The open top of a vacuum pot carries a soft silicone gasket, and the lid is pressed onto it with 28.6 kN. The pot's wall alone is too narrow a seat. Design a piece that widens it on the inside. Datum is the rim's top face. The shell is S235, 600 mm bore and 5 mm thick, with a 0.5 mm chamfer on its outer top edge. The gasket will be made to suit the widened rim; its lips are 4 mm thick, reach 18 mm down both sides and need smooth walls. Pressure on the rubber must stay under 2 MPa. Leave at least 580 mm clear for the container. The inside sees vacuum and resin fumes, so avoid trapped air. We need 300 a year.

Two megapascals under 28.6 kN on a 600 mm circle asks for a flat at least 7.6 mm wide. A 5 mm strip inside the 5 mm wall makes a 10 mm rim. With a 0.5 mm chamfer on each edge, 9 mm stays flat, which gives 1.7 MPa. The band's bore is 590 mm, and the gasket's inner lip leaves 582 mm of it clear for the container. I use S235 like the shell, laser cut as a strip, rolled to a hoop and welded, then faced together with the shell so that both tops lie in one plane. The band is 25 mm high. The gasket's lips cover 18 mm, and the 7 mm below them leaves room for stitch welds along the lower edge. The gaps between stitches let the air behind the band escape. The inner top edge is chamfered so that it doesn't cut the rubber.

The part in CadQuery (millimetres):

```python
"""Rim band, standing on its lower edge at z = 0; the rim's top face is at z = 25."""

import cadquery as cq

BORE = 600
WALL = 5
BAND_H = 25  # a band inside the rim doubles the gasket's seat, so that the vacuum's 29 kN give 1.7 MPa
EDGE = 0.5  # chamfer on edges that meet rubber

band = (
    cq.Workplane("XY")
    .circle(BORE / 2)
    .circle(BORE / 2 - WALL)
    .extrude(BAND_H)
    .faces(">Z")
    .edges(cq.selectors.RadiusNthSelector(0))
    .chamfer(EDGE)
)

result = band
```
